The rear part of a thruster's duct, which also carries the whole thruster on its frame. Datum is the joint with the inlet ring, measured toward the outlet. At the joint the ring is 100 mm outside and 78 mm inside and is held by four axial 2.9 mm tapping screws on an 89 mm circle, at 45° to the mount. Its tongue, 95.2 mm outside and 1.2 mm high, centres it in this piece and has gaps for the pad and the screws' bosses. Four notches in the ring, one in line with the mount and the others at 90° steps, take the motor's arms, which end at the joint. The propeller sweeps 76 mm. The frame's face is flat, 52 mm from the axis, with four M3 screws on a 19 mm circle centred at 14.5 mm. Four fins of the tail cone, 6 mm wide, reach out to 44 mm radius between 23 and 32 mm, also at 45°; they slide in from the outlet, and two opposite ones are screwed from outside. Thrust is 50 N ahead and 40 N astern. It works at 300 m in the sea; 400 are made each year.

Four hundred bulky pieces a year pay for a mould, so this is moulded polycarbonate with 1° draft.

The bore is 78 mm, 1 mm clear of the blades all round, and opens to about 90 mm at the outlet. A solid ring of that profile would be thick and would sink, so the piece is double walled at 2.3 mm and open at the joint. Only the outlet's lip stays solid, nearly 7 mm thick where the hollow ends; it may sink a little, but behind the blades. It has to flood at depth, so eight 2 mm holes are drilled to vent the rooms between the bosses.

The mount is a pad 30 mm wide, hollowed by a slide in the mould, with a boss round each of four M3 inserts. Toward the outlet, where the bore opens, the wall under this hollow thins to 1.3 mm. Thrust at 52 mm from the pad loads one screw with up to 50 × 52 / 19 = 137 N.

Notches 6.3 mm wide, open toward the outlet, let the fins slide in. Four pilots, 2.5 mm wide and 12 mm deep, take the ring's screws.

The model, in CadQuery:

```python
"""Nozzle. The joint with the inlet ring lies at z = 13, the outlet beyond it, and the mount faces +x."""

import math
import cadquery as cq

SIDES = (-1, 1)  # left and right; front and rear
NOZZLE_R = 50
NOZZLE_L = 46
THROAT_R = 39
HUB_R = 20.5
SEAM_Z = 13
NOZZLE_WALL = 2.3
DRAFT = 1
SEAM_CIRCLE = 89
SEAM_BOSS_W = 6
SEAM_PILOT = (2.5, 12)
PAD_X, PAD_Z, PAD_W, PAD_SPACING = 52, 27.5, 30, 19
PAD_HOLES = [(y * PAD_SPACING / 2, PAD_Z + z * PAD_SPACING / 2) for y, z in ((0, -1), (1, 0), (0, 1), (-1, 0))]
ARM_END = 45
FIN_END, FIN_Z, FIN_SEAT, FIN_W, FIN_CHORD, FIN_ANGLE = 44, 40.5, 47.2, 6, 9, 45

# (angle, radius, z) of the holes that point at the thruster's axis
FIN_SCREWS = [(FIN_ANGLE + a, FIN_SEAT, FIN_Z) for a in (0, 180)]
NOZZLE_VENTS = [(s * angle, FIN_SEAT + 0.2, z) for s in SIDES for angle, z in ((26, 32), (35, 29), (55, 32), (145, 32))]  # each room between the bosses floods
NOZZLE_HOLES = [(3.2, 4, FIN_SCREWS), (2, 3, NOZZLE_VENTS)]


def wedges(count, angle, radii, width, z, height):
    """Radial blocks that grow by the draft from z on."""
    length = radii[1] - radii[0]
    growth = 2 * height * math.tan(math.radians(DRAFT))
    block = (
        cq.Workplane("XY")
        .rect(length, width)
        .workplane(offset=height)
        .rect(length + growth, width + growth)
        .loft()
        .val()
    )
    return (
        cq.Workplane("XY", origin=(0, 0, z))
        .polarArray(sum(radii) / 2, angle, 360, count)
        .eachpoint(lambda loc: block.moved(loc))
    )


def cored_holes(d, depth, r, z, direction):
    """Blind holes at the fin angles that narrow from d by half the draft."""
    end_r = d / 2 - depth * math.tan(math.radians(DRAFT)) / 2
    cone = cq.Solid.makeCone(d / 2, end_r, depth, cq.Vector(0, 0, 0), cq.Vector(0, 0, direction))
    return (
        cq.Workplane("XY", origin=(0, 0, z))
        .polarArray(r, FIN_ANGLE, 360, 4)
        .eachpoint(lambda loc: cone.moved(loc))
    )


def pad_block(width, height, z, r, depth, taper):
    """A rounded block from the pad's face inwards, centred on z, that narrows by the taper."""
    inset = depth * math.tan(math.radians(taper))
    front = cq.Sketch().rect(width, height).vertices().fillet(r)
    back = cq.Sketch().rect(width - 2 * inset, height - 2 * inset).vertices().fillet(r - inset)
    return (
        cq.Workplane("YZ", origin=(PAD_X - depth, 0, z))
        .placeSketch(back, front.moved(cq.Location(cq.Vector(0, 0, depth))))
        .loft()
    )


def nozzle_moulding():
    """Double walled and screwed to the inlet ring. The two rooms beside the pad flood by their drilled vents alone, the others by the ring's notches too"""
    inner, outer = THROAT_R + NOZZLE_WALL, NOZZLE_R - NOZZLE_WALL

    hollow = (
        cq.Workplane("XZ")
        .moveTo(inner, SEAM_Z)
        .lineTo(outer, SEAM_Z)
        .radiusArc((45.4, 22), 25)
        .lineTo(45, 38)
        .lineTo(42.8, 38)
        .lineTo(inner + 0.5, 34)
        .close()
        .revolve(360, (0, 0, 0), (0, 1, 0))
        .cut(wedges(1, 0, (HUB_R, PAD_X), PAD_W + 1, SEAM_Z, NOZZLE_L))
        .cut(wedges(4, FIN_ANGLE, (HUB_R, NOZZLE_R), SEAM_BOSS_W, SEAM_Z, NOZZLE_L))
        .cut(wedges(4, FIN_ANGLE, (HUB_R, NOZZLE_R), FIN_W + 2 * NOZZLE_WALL, FIN_Z - FIN_CHORD / 2 - NOZZLE_WALL, FIN_CHORD))
    )

    surroundings = cq.Workplane("XY", origin=(0, 0, SEAM_Z)).circle(PAD_X + 10).circle(ARM_END).extrude(NOZZLE_L)
    pad = pad_block(PAD_W, 42, 21, 6, 10, -2).intersect(surroundings)

    pocket = pad_block(PAD_W - 2 * NOZZLE_WALL, 23, PAD_Z - 0.5, 3, 13, DRAFT)
    for y, z in PAD_HOLES:
        boss = cq.Solid.makeCone(
            4.2, 4.2 + 13 * math.tan(math.radians(DRAFT)), 13, cq.Vector(PAD_X, y, z), cq.Vector(-1, 0, 0)
        )
        pocket = pocket.cut(cq.Workplane(obj=boss))
    pocket = pocket.cut(cq.Workplane("XY").circle(inner + 0.5).extrude(NOZZLE_L))

    inserts = cq.Workplane("YZ", origin=(PAD_X, 0, 0)).pushPoints(PAD_HOLES).circle(2).extrude(-9)  # M3 inserts

    return (
        cq.Workplane("XZ")
        .moveTo(THROAT_R, SEAM_Z)
        .lineTo(NOZZLE_R, SEAM_Z)
        .lineTo(NOZZLE_R - 0.04, SEAM_Z + 2)
        .radiusArc((47.6, 23), 25)
        .lineTo(47, NOZZLE_L - 1.2)
        .radiusArc((44.8, NOZZLE_L - 0.4), -1.25)
        .radiusArc((THROAT_R + 0.3, 32), -21)
        .close()
        .revolve(360, (0, 0, 0), (0, 1, 0))
        .union(pad)
        .cut(hollow)
        .cut(pocket)
        .cut(wedges(4, FIN_ANGLE, (HUB_R, FIN_END), FIN_W + 0.3, FIN_Z - FIN_CHORD / 2, FIN_CHORD + 2))
        .cut(cored_holes(*SEAM_PILOT, SEAM_CIRCLE / 2, SEAM_Z, 1))
        .cut(cored_holes(2.4, 8, FIN_END - 1.3, FIN_Z - FIN_CHORD / 2, -1))  # against sinks
        .cut(inserts)
    )


part = nozzle_moulding()

for d, depth, places in NOZZLE_HOLES:
    for angle, r, z in places:
        x_dir, y_dir = math.cos(math.radians(angle)), math.sin(math.radians(angle))
        drill = cq.Solid.makeCylinder(
            d / 2,
            depth + 1,
            cq.Vector((r - depth) * x_dir, (r - depth) * y_dir, z),
            cq.Vector(x_dir, y_dir, 0),
        )
        part = part.cut(cq.Workplane(obj=drill))

result = part
```
